- The roller passes a cam's push to one stud of a turret. It turns at about 600 turns a minute in oil and changes direction as the load changes flank.
- It runs on a needle cage, 10 mm outside and 8 mm long, with 0.01 mm of play.
- It sits between a 12 mm side plate and an 11.5 mm stud head, 8.2 mm apart, and needs about 0.2 mm of end play.
- Eight rollers stand on radial axes 45° apart, each starting 19.1 mm from the turret's axis.
- The cam's rib, cut to suit the roller, passes between neighbours. Its tip is 20.5 mm from the turret's axis and needs at least 2.5 mm of thickness.
- Load: 710 N across the roller.
- 4,800 a year, in matched sets.

The outside diameter is a trade between roller and rib. At 13 mm, the rib's tip between two rollers is 2.9 mm thick. At 14 mm it would be only 1.8 mm, below the limit. With the 10.01 mm bore, 13 mm leaves a 1.5 mm wall.

Contact with a nearly flat flank gives 0.418 · √(710 · 210,000 / (7.4 · 6.5)) = 740 MPa. Needles also roll inside, so both surfaces must be hard. 100Cr6 hardens right through this thin wall.

The roller is 8 mm long, which gives the end play. Chamfers of 0.3 mm on the outer edges keep corners from digging into the rib and leave 7.4 mm of contact.

It is turned, hardened and ground inside and out, then sorted with studs and needles, because the play is finer than loose parts would give.

CAD program (CadQuery, mm):

```python
"""Roller."""

import cadquery as cq

ROLLER_D = 13
ROLLER_BORE = 10
ROLLER_W = 8
ROLLER_EDGE = 0.3
NEEDLE_PLAY = 0.01

result = (
    cq.Workplane("XY")
    .circle(ROLLER_D / 2)
    .extrude(ROLLER_W)
    .edges("%CIRCLE")
    .chamfer(ROLLER_EDGE)
    .faces(">Z")
    .workplane()
    .hole(ROLLER_BORE + NEEDLE_PLAY)
)
```
